- Joins the rear ends of two plastic drawer runners, and is the end stop of both drawer stages.
- Datum: table, under the middle of the drawer bay, in the machine's front plane; y back, z up. Positions are with the drawer shut.
- Runner webs: inner faces x ±67.3, in grooves 3 deep from z 13.8 to 28.2; 3.3 holes at y 295 and 305, z 21. The drawer's rails fill the grooves up to y 285.
- Shut, the drawer's tail (x ±34, z 27 to 37) stops against it at y 313.
- Open, it meets two M4 screws at x ±56, which reach up to z 25.
- Rear wall at y 318.2.
- During assembly it must pass over parts up to z 21, within x ±28. At x ±56 it must pass over rivets up to z 15.4, in use too.
- 30 N on either stop; 1,500 a year.

Both stops meet the same face, so a single folded strip serves: 2 mm DC01, laser-cut, with a leg bent forward at each end, zinc-plated black. The 2 mm legs fit the 3 mm grooves. They end at y 289, 4 mm behind the drawer's rails, and each takes two rivets.

- **Ends:** the cross piece is 12 mm high there, from z 16 to 28, and covers the tips of the stop screws. Its lower edge clears the rivets by 0.6 mm. With 15 N on each screw, 10.3 mm from the leg, it sees 155/8 = 19 MPa.
- **Middle:** it rises to z 37 to meet the whole height of the tail. An arch 60 mm wide, up to z 22, clears the floor parts by 1 mm.
- **Worst section:** above the arch 15 mm remain. With 30 N spread over the tail, bending is 15 × (66.3 − 17) = 740 N·mm, so 740/10 = 74 MPa. That is acceptable for this steel.

The model, in FreeCAD:

```python
"""Runner tie."""

import FreeCAD as App
import Part
from FreeCAD import Vector

RIVET_HOLE = 3.3
PICKER_Y = -66
RUNNER_TRAVEL, DRAWER_TRAVEL = 159, 120
BIN_Y = PICKER_Y + RUNNER_TRAVEL + DRAWER_TRAVEL
DRAWER_Z = 14
TAIL_HALF = 34
TAIL_Y = 100
DECK = 37
RAIL_H = 14
RAIL_Z = DRAWER_Z + RAIL_H / 2
RUNNER_WEB = (67.3, 69.3)
TIE_Y, TIE_T, TIE_RIVETS, TIE_Z, TIE_ARCH = BIN_Y + TAIL_Y, 2, (295, 305), (16, 28, DECK), 30
SIDES = (-1, 1)


def block(half, y0, y1, z0, z1, r):
    """A box across the middle, with its two upright edges at y1 rounded."""
    box = Part.makeBox(2 * half, y1 - y0, z1 - z0, Vector(-half, y0, z0))
    corners = [e for e in box.Edges
               if e.BoundBox.ZLength > 1 and abs(e.CenterOfMass.y - y1) < 0.01]
    return box.makeFillet(r, corners)


t, (low, leg, top) = TIE_T, TIE_Z
x, y = RUNNER_WEB[0] - t / 2, TIE_Y + t / 2
start = TIE_RIVETS[0] - 6

# folded strip: inside bend radius t, outside 2 * t
tie = block(x + t / 2, start, y + t / 2, low, leg, 2 * t)
tie = tie.cut(block(x - t / 2, start, y - t / 2, low, leg, t))

points = [Vector(s * a, TIE_Y + t, b)
          for s in SIDES for a, b in [(x - 5, low), (x - 5, leg), (TAIL_HALF + 2, top)][::s]]
web = Part.Face(Part.makePolygon(points + points[:1])).extrude(Vector(0, -t, 0))
tie = tie.fuse(web).removeSplitter()

# passes over the catch and the drawer switch
arch = Part.makeBox(2 * TIE_ARCH, t + 2, low + 6, Vector(-TIE_ARCH, TIE_Y - 1, 0))
arch = arch.makeFillet(2, [e for e in arch.Edges if e.BoundBox.YLength > 1])
tie = tie.cut(arch)

reach = x + t
holes = [Part.makeCylinder(RIVET_HOLE / 2, 2 * reach, Vector(-reach, rivet_y, RAIL_Z), Vector(1, 0, 0))
         for rivet_y in TIE_RIVETS]
tie = tie.cut(holes).removeSplitter()

result = tie
Part.show(result)
```
